The palm of a robot hand is two flat plates, 3 mm thick, with their inner faces 35 mm apart. Between a finger's seat and the wrist, one long edge has nothing to hold the plates apart. This part does that.

- Each plate has two 2.2 mm holes, 11 mm apart, in a row parallel to its edge and 2.7 mm inside it. The rows face each other.
- M2 cap screws through these holes reach 7 mm past the plate's inner face.
- Nothing may stand out past the plates' edge. Along the edge, 30 mm are free.
- Load: 50 N on the palm, pressing the plates together or pulling them apart; take all of it here.
- Dry indoor use. 100 a year.

This is a strut, and 50 N is little for it. What matters is that it sets the 35 mm squarely and gives the screws good thread.

The screw row lies 2.7 mm inside the edge, so a wall centred on it can be 5.4 mm thick at most. I take 4 mm: that leaves 1 mm of metal on each side of an M2 thread and keeps the face 0.7 mm inside the plates' edge. Along the edge it is 20 mm, which puts 4.5 mm beyond each screw's centre and gives the plates a foot that resists tilting. In compression, 50 N over 20 x 4 mm is 0.6 MPa.

It is milled from 6061 bar, with the two 35 mm faces cut to size, since they set the gap. Each end gets two M2 holes, drilled 9 mm and tapped 7.8 deep, so that a screw reaching in 7 mm clamps before it runs out of thread.

The model, in build123d:

```python
"""Side wall."""

import math
from build123d import *

THREADS = {1.6: (0.35, 1.8, 3, 1.5, 3.4), 2: (0.4, 2.2, 3.8, 1.5, 4.2), 2.5: (0.45, 2.8, 4.5, 2, 5), 3: (0.5, 3.4, 5.5, 2.5, 6), 4: (0.7, 4.3, 7, 2.5, 7.3)}
FRAME_SCREW = 2
FRAME_TAP = 7.8
FRAME_DRILL = 9
PALM_IN = 8
BACK_IN = -27
GAP = PALM_IN - BACK_IN
WALL_SPAN = (-10, 10)
WALL_T = 4
WALL_PITCH = 11


def outline(*corners):
    """A polygon; a corner's third number is its radius."""
    points = [c[:2] for c in corners]
    if sum(a[0] * b[1] - a[1] * b[0] for a, b in zip(points, points[1:] + points[:1])) < 0:
        points.reverse()
    with BuildSketch() as sketch:
        Polygon(*points, align=None)
        for x, y, *radius in corners:
            if radius:
                fillet(sketch.vertices().sort_by_distance((x, y, 0))[0], radius[0])
    return sketch.sketch


def panel(x0, x1, y0, y1, *radius):
    return outline((x0, y0, *radius), (x1, y0, *radius), (x1, y1, *radius), (x0, y1, *radius))


def pad(sketch, z0, z1, mode=Mode.ADD, plane=Plane.XY):
    """The arguments of an extrusion between two heights."""
    return dict(to_extrude=plane.offset(z0) * sketch, amount=z1 - z0, dir=plane.z_dir, mode=mode)


def turned(*corners):
    """A half section (radius, height) to revolve about z."""
    return Plane.XZ * outline(*corners)


def core(thread):
    return thread - THREADS[thread][0]


def tapped(thread, tap_depth, drill_depth):
    """The room of a blind tapped hole, from z = 0 down, with its drill point."""
    r, tip = core(thread) / 2, core(thread) / 2 / math.tan(math.radians(59))
    with BuildPart() as room:
        revolve(turned((0, 0), (thread / 2, 0), (thread / 2, -tap_depth), (r, -tap_depth), (r, -drill_depth), (0, -drill_depth - tip)), Axis.Z)
    return room.part


def end_holes(x0, x1, spots):
    """Mouths at (y, z) on both ends of a piece that lies along x."""
    return [Plane((x, y, z), z_dir=(out, 0, 0)) for x, out in ((x0, -1), (x1, 1)) for y, z in spots]


WALL_HOLES = end_holes(-GAP / 2, GAP / 2, [(side * WALL_PITCH / 2, 0) for side in (1, -1)])

with BuildPart() as wall:
    extrude(**pad(panel(-GAP / 2, GAP / 2, *WALL_SPAN), -WALL_T / 2, WALL_T / 2))
    with Locations(*WALL_HOLES):
        add(tapped(FRAME_SCREW, FRAME_TAP, FRAME_DRILL), mode=Mode.SUBTRACT)

result = wall.part
```
